Sixty times a year we need a carrier that hangs a signal box and a row of air valves on the side of a robot's forearm.

- Datum: the first of two 40 mm pads on top of the forearm, at its centre and top face. The second pad is at x 160. Each has an M10 thread, whose screw also holds a spacer 20 mm in diameter on top.
- The forearm's flank lies 114 mm to the side of the pads' line. Box and valves sit on a vertical plane 124 mm to the side.
- Signal box, 2.2 kg, 80 mm deep: M6 screws at x −48 and 210, 225 mm below the datum.
- Valves, 1.6 kg, 60 mm deep: M6 screws at x −30 and 170, 82.5 mm below.
- Both are changed from outside; nobody can reach behind.
- Swings of the arm shake them with up to 2 g. Coolant mist.

There are 10 mm between the flank and the mounting plane, so the carrier has to be thin and stiff across its width. I take 4 mm S235 sheet, laser-cut, bent once and powder-coated. The foot lies on the pads under the spacers, with two 11 mm holes, and the apron hangs down past the flank with 6 mm of air.

The plate is 282 mm wide, enough to reach all four screws of box and valves. The apron itself weighs another 2.64 kg. Shaken at 2 g, all three load the bend with 43 N × 0.227 m + 31 N × 0.085 m + 52 N × 0.149 m = 20.1 Nm. On 752 mm³ that is 27 MPa, and S235 yields at 235.

Nobody can hold a nut behind the apron, and 4 mm is short for an M6 thread that is used again and again. So the four holes are 8.7 mm, for clinch nuts that are pressed in from behind before the bracket goes on.

CAD program (build123d, mm):

```python
"""Valve bracket.

The brief's datum lies at (440, 0, 244); x runs along the forearm, y toward box and valves, and z up.
"""

import math
from typing import NamedTuple
from build123d import *

PX = (1, 0, 0)
PY = (0, 1, 0)
NY = (0, -1, 0)
PZ = (0, 0, 1)
CUT = Mode.SUBTRACT
PITCH = {3: 0.5, 4: 0.7, 5: 0.8, 6: 1, 8: 1.25, 10: 1.5, 12: 1.75, 14: 2, 16: 2, 18: 2.5, 20: 2.5, 24: 3}
CLEAR = {3: 3.4, 4: 4.5, 5: 5.5, 6: 6.6, 8: 9, 10: 11, 12: 13.5, 16: 17.5, 20: 22, 24: 26}
ARM_PAD_Z, ARM_PAD_XS = 244, (40, 200, 440, 600)
BRACKET_T = 4


def on(origin, up, turn=0):
    """The place whose z points along up, turned about it."""
    return Location(Plane(origin, x_dir=PY if abs(up[0]) > 1e-9 and abs(up[1]) < 1e-9 else PX, z_dir=up)) * Rot(0, 0, turn)


def polar(r, angle):
    return r * math.cos(math.radians(angle)), r * math.sin(math.radians(angle))


def lay(axis, level, u, v):
    return {"x": (level, u, v), "y": (u, level, v), "z": (u, v, level)}[axis]


def rounded(points):
    """A flat face inside (u, v) or (u, v, radius) corners."""
    face = Face(Wire.make_polygon([(*p[:2], 0) for p in points]))
    for u, v, r in (p for p in points if len(p) == 3):
        face = face.fillet_2d(r, [face.vertices().sort_by_distance((u, v, 0))[0]])
    return face


class Holes(NamedTuple):
    """Holes that enter at points, against up. With tap, d is the thread and tap its depth; depth is that of the full drill."""
    up: tuple
    points: list
    d: float
    depth: float
    tap: float = 0
    ream: bool = False
    sink: float = 0
    fine: float = 0

    @property
    def pitch(self):
        return self.fine or PITCH[self.d]

    @property
    def drill(self):
        return round(self.d - self.pitch + 0.01, 1) if self.tap else self.d - 0.3 * self.ream

    def cutters(self):
        r, core = self.d / 2, self.drill / 2
        mouth = [(self.sink / 2, 0), (r, r - self.sink / 2)] if self.sink else [(r, 0)]
        wide = self.tap or (self.depth - 0.1 if self.ream else 0)
        step = [(r, -wide), (core, -wide)] if wide else []
        section = rounded([(0, 0), *mouth, *step, (core, -self.depth), (0, -self.depth - 0.6 * core)])
        tool = Solid.revolve(Rot(90, 0, 0) * section, 360, Axis.Z)
        return [on(p, self.up) * tool for p in self.points]


def machine(cuts):
    if cuts:
        add([cutter for cut in cuts for cutter in cut.cutters()], mode=CUT, clean=False)


def folded(axis, start, end, line, t, radius):
    """Sheet of thickness t, bent along a middle line of (u, v) corners and drawn out along an axis."""
    heads = [math.atan2(b[1] - a[1], b[0] - a[0]) for a, b in zip(line, line[1:])]
    sides = {1: [], -1: []}
    for (u, v), before, after in zip(line, heads[:1] + heads, heads + heads[-1:]):
        turn = (after - before + math.pi) % (2 * math.pi) - math.pi
        for side, points in sides.items():
            du, dv = polar(side * t / 2 / math.cos(turn / 2), math.degrees(before + turn / 2) + 90)
            points.append((u + du, v + dv, radius + t * (turn * side < 0)) if turn else (u + du, v + dv))
    plane = Plane(lay(axis, start, 0, 0), x_dir=lay(axis, 0, 1, 0), z_dir={"x": PX, "y": NY, "z": PZ}[axis])
    extrude(plane * rounded(sides[-1] + sides[1][::-1]), end - start, dir=lay(axis, 1, 0, 0))


def pierce(axis, points, d, start=-2000, end=2000):
    """Holes that the laser cuts."""
    add([Solid.make_cylinder(d / 2, end - start, Plane(lay(axis, start, u, v), z_dir=lay(axis, 1, 0, 0))) for u, v in points], mode=CUT)


CLINCH_HOLE = {3: 4.2, 5: 6.4, 6: 8.7}
BRACKET_Z = ARM_PAD_Z + BRACKET_T / 2
VALVE_Y = 124
VALVE_BOX, VALVE_ISLAND = (402, 640, -62, 100), (420, 600, 118, 205)
VALVE_SCREWS = [(x, (z0 + z1) / 2) for x0, x1, z0, z1 in (VALVE_BOX, VALVE_ISLAND) for x in (x0 - 10, x1 + 10)]
VALVE_BRACKET_CUTS = [Holes(PY, [(x, VALVE_Y, z) for x, z in VALVE_SCREWS], CLINCH_HOLE[6], BRACKET_T + 1)]


def valve_bracket_blank():
    y = VALVE_Y - BRACKET_T / 2
    with BuildPart() as blank:
        folded("x", VALVE_BOX[0] - 22, VALVE_BOX[1] + 22, [(-25, BRACKET_Z), (y, BRACKET_Z), (y, VALVE_BOX[2] + 10)], BRACKET_T, 5)
        pierce("z", [(x, 0) for x in ARM_PAD_XS[2:]], CLEAR[10])
    return blank.part


blank = valve_bracket_blank()
cuts = VALVE_BRACKET_CUTS

with BuildPart() as part:
    add(blank)
    machine(cuts)

result = part.part
```
